- Covers the water filler, tank hatches and exhaust filter on top of a floor robot. Staff open it by hand, and it must stay at any angle.
- Datum: centre line at the seam to the fixed rear panel, level with the body's rim; x sideways, y forward, z up.
- The rim is 456 wide at most, and reaches y 421 in front.
- The rear panel's outside at the seam is 48 high in the middle and falls to the rim. A strip of it reaches 3 mm under the lid's edge.
- Two friction hinges, 2.2 N m each, turn about y -26, z 33. Their arms end in flat pads at z 35, with holes for 3.5 mm tapping screws at x ±52, y 18 and 62.
- Hatch knobs below rise to z 14 at x ±122, y 160.
- A switch magnet, 10 diameter and 6 long, stands upright at x 0, y 378, its lower face at z 4.
- 1,200 a year.

The lid is a vaulted ABS shell, 3 mm thick, moulded upward and painted. The vault continues the rear panel's curve, stiffens the shell without ribs, sheds water, and clears the hatch knobs.

It weighs roughly 0.55 kg with its middle some 0.22 m from the hinges, so it pulls with 1.2 N m. The hinges hold 4.4 N m, so it stays wherever it is left. Lifting it at the nose takes about (4.4 + 1.2) / 0.45 = 12 N. The nose overhangs the body by 2 mm, which is enough for fingertips and needs no handle.

Four bosses hang from the vault to the hinge pads. Their 2.8 mm pilots are 10.5 deep, for tapping screws, so no inserts are needed. A fifth boss at the front holds the magnet in a pocket 6 deep, flush with its end.

The rear edge stops 1 mm short of the seam's middle, over the panel's strip, which leads water off to the sides.

CAD program (build123d, mm):

```python
"""Lid, as it stands in the robot: the front is -y, and z = 0 is the floor. The brief's datum lies at (0, 150, 495)."""

import math
from functools import cache
from build123d import *

WALL = 3
SHELL_SEAM_Y = 95
LID_SEAM_Y = 150
RIM_Z, RIM_BAND, CROWN_Z, CROWN_Y = 495, 9, 550, 33
HULL_ROWS = [(125, 247, -281, 336, 1.0), (417, 232, -226, 333, 0.88), (495, 228, -271, 332, 0.76)]  # z, half width, nose, tail, fullness of the nose
FLANK_PROUD = ((40, 16), (440, 10))  # z, how far the robot's side panels stand off its body; not used for the lid
HINGE_X = 52
LID_BOSS_Z = 530
LID_GRIP = 2
LID_MAGNET = (0, -228)
LID_MAGNET_Z = 499
CUT = Mode.SUBTRACT
KEEP = Mode.INTERSECT
X, Y, Z = Vector(1, 0, 0), Vector(0, 1, 0), Vector(0, 0, 1)
SIDES = (1, -1)


def both(points):
    """Points and their mirror images across x = 0."""
    return [(side * p[0], *p[1:]) for p in points for side in SIDES]


def shape(corners, radius=0):
    """A polygon with rounded corners; a third number in a corner is its own radius."""
    with BuildSketch() as sketch:
        with BuildLine():
            Polyline(*(c[:2] for c in corners), close=True)
        make_face()
        for c in corners:
            if r := c[2] if len(c) > 2 else radius:
                fillet(sketch.vertices().sort_by_distance((*c[:2], 0))[0], r)
    face = sketch.sketch.face()
    return face if face.normal_at().Z > 0 else -face


def rect(u0, u1, v0, v1, radius=0):
    return shape([(u0, v0), (u1, v0), (u1, v1), (u0, v1)], radius)


def disc(d, u=0, v=0):
    return Pos(u, v) * Face(Wire.make_circle(d / 2))


def across(axis, at):
    """The sketch plane square to an axis: (y, z) for X, (x, z) for Y, (x, y) for Z."""
    return {"X": Plane.YZ.offset(at), "Y": Plane.XZ.offset(-at), "Z": Plane.XY.offset(at)}[axis]


def prism(face, axis, start, end):
    return Solid.extrude(across(axis, start) * face, {"X": X, "Y": Y, "Z": Z}[axis] * (end - start))


def rod(d, axis, start, end, u=0, v=0):
    return prism(disc(d, u, v), axis, start, end)


def cone(d0, d1, axis, start, end, u=0, v=0):
    way = {"X": X, "Y": Y, "Z": Z}[axis] * math.copysign(1, end - start)
    return Solid.make_cone(d0 / 2, d1 / 2, abs(end - start), Plane(across(axis, start).from_local_coords((u, v, 0)), z_dir=way))


def block(x0, x1, y0, y1, z0, z1):
    return prism(rect(x0, x1, y0, y1), "Z", z0, z1)


def between(x, a, b):
    """The values at x on the straight line through rows a and b, whose first entries are x."""
    return [u + (v - u) * (x - a[0]) / (b[0] - a[0]) for u, v in zip(a[1:], b[1:])]


def hull_point(t, z, inset=0, proud=False):
    """The body's outline at height z: t runs from the nose (-1) by the +x side (0) to the tail (1)."""
    half, nose, tail, full = between(z, *(HULL_ROWS[:2] if z < HULL_ROWS[1][0] or proud else HULL_ROWS[1:]))
    if proud:
        half, nose = half + between(z, *FLANK_PROUD)[0], nose - 5
    poles = [(1, 0), (0.989, 0.4), (0.97, 0.67), (full, 1), (0, 1)] if t < 0 else [(1, 0), (0.97, 0.5), (0.87, 1), (0.78, 1), (0, 1)]
    u, v = (sum(math.comb(4, k) * abs(t) ** k * (1 - abs(t)) ** (4 - k) * p[i] for k, p in enumerate(poles)) for i in (0, 1))
    return Vector(u * (half - inset), SHELL_SEAM_Y + v * ((nose + inset if t < 0 else tail - inset) - SHELL_SEAM_Y), z)


def hull_arc(end, z, inset=0, proud=False):
    side = [hull_point(end * k / 10, z, inset, proud) for k in range(11)]
    return [*side, *(Vector(-p.X, p.Y, z) for p in side[-2::-1])]


def fair_wire(nose, tail):
    """An outline through a front and a rear row of points, without a kink where they meet."""
    edges = []
    for points in (nose, tail[::-1]):
        way = Y * (points[1].Y - points[0].Y)
        edges.append(Edge.make_spline(points, [way, -way], parameters=list(range(len(points))), scale=False))
    return Wire(edges)


def rim_wire(z, inset=0, scale=1):
    def placed(p):
        y = p.Y - LID_GRIP * max(0, (SHELL_SEAM_Y - p.Y) / (SHELL_SEAM_Y - HULL_ROWS[-1][2])) ** 4
        return Vector(p.X * scale, CROWN_Y + (y - CROWN_Y) * scale, z)

    return fair_wire(*([placed(p) for p in hull_arc(end, RIM_Z, inset)[::2]] for end in (-1, 1)))


@cache
def crown(inset=0):
    """The top's vault: the rim's outline, scaled down along a parabola."""
    top = CROWN_Z + 0.4
    return Solid.make_loft([rim_wire(top - inset - (top - RIM_Z - RIM_BAND) * s * s, 0, s) for s in (1.3, 1, 0.7, 0.4, 0.1)])


@cache
def dome(inset=0):
    """Lid and rear top panel as one solid."""
    with BuildPart() as top:
        add(crown(inset))
        add(Solid.make_loft([rim_wire(RIM_Z + 0.2 - inset, inset * 0.75), rim_wire(CROWN_Z + 10, 17 + inset)], ruled=True), mode=KEEP)
    return top.part


def under_vault(boss, x, y):
    """A boss at (x, y), ending in the middle of the top's wall."""
    point, normal = crown(WALL / 2).find_intersection_points(Axis((x, y, 600), -Z))[0]
    return boss.split(Plane(point, z_dir=normal), keep=Keep.BOTTOM)


def hinge_bosses():
    return both([(HINGE_X, LID_SEAM_Y - 18), (HINGE_X, LID_SEAM_Y - 62)])


with BuildPart() as lid:
    add(dome())
    add(dome(WALL), mode=CUT)
    add(block(-300, 300, LID_SEAM_Y - 1, 400, 400, 600), mode=CUT)
    for x, y in hinge_bosses():
        add(under_vault(cone(8, 8.6, "Z", LID_BOSS_Z, 560, x, y), x, y))
        add(rod(2.8, "Z", LID_BOSS_Z, LID_BOSS_Z + 10.5, x, y), mode=CUT)
    add(under_vault(cone(14, 14.8, "Z", LID_MAGNET_Z, 540, *LID_MAGNET), *LID_MAGNET))  # holds the switch's magnet
    add([cone(10.3, 10.15, "Z", LID_MAGNET_Z, LID_MAGNET_Z + 6, *LID_MAGNET), cone(8.4, 8.2, "Z", LID_MAGNET_Z, LID_MAGNET_Z + 11, *LID_MAGNET)], mode=CUT)

result = lid.part
```
